- Lines the pivot of a folding stand's leg, so that the leg turns on an M8 bolt without wearing loose.
- The leg is a steel tube 22 mm thick along the bolt, with 1.5 mm walls and a flat face 30 mm wide. Its hole will be drilled to suit.
- On one side of the leg, 3 mm along the bolt is kept for a steel lock disc, bored to suit as well. Each stand has two legs with this bush, and only one carries the disc; on the other the 3 mm stays empty.
- Beyond the disc a nylon washer bears on the bush; at the other end a lock nut does. The nut is drawn snug and must not squeeze the tube.
- The bush must stay fixed in the leg.
- Load: 4.8 kN across the bolt.
- 60,000 needed a year.

On the tube's two thin walls alone, the bolt would bear at 4,800/(8 x 3) = 200 MPa and soon work loose. A bush along the whole width brings that down to 4,800/(8 x 25.6) = 23 MPa.

Its length is leg plus disc plus 0.3 mm at each end: 25.6 mm. The nut therefore clamps the bush and never the tube. The bore is 8.4 mm for the M8 bolt. An outside diameter of 14 mm leaves a 2.8 mm wall to weld to and plenty of flat face round the hole.

Both ends have a 1.2 mm bevel, which gives the weld a groove, so that it can be dressed flush. On the leg without a disc, one end stands 3.3 mm out of the tube and its bevel ends 2.1 mm clear of the wall; there a 2 mm fillet weld round the bush does the work, and stays below the washer. I choose soft cold-heading steel, C10C, because it extrudes and welds easily. At 60,000 a year, cold extruding and piercing wastes far less steel than turning from bar.

CAD program (FreeCAD, mm):

```python
"""Long bush."""

import FreeCAD as App
import Part
from FreeCAD import Vector

LEG_W = 22
BUSH_D = 14
PIVOT_HOLE = 8.4
BUSH_PROUD = 0.3
BUSH_BEVEL = 1.2
DISC_T = 3
BUSH_L = LEG_W + 2 * BUSH_PROUD

length = BUSH_L + DISC_T

# A pivot bush, its outside bevelled at both ends for its welds.
bush = Part.makeCylinder(BUSH_D / 2, length)
rims = [e for e in bush.Edges if isinstance(e.Curve, Part.Circle)]
bush = bush.makeChamfer(BUSH_BEVEL, rims)
result = bush.cut(Part.makeCylinder(PIVOT_HOLE / 2, length + 2, Vector(0, 0, -1)))

Part.show(result)
```
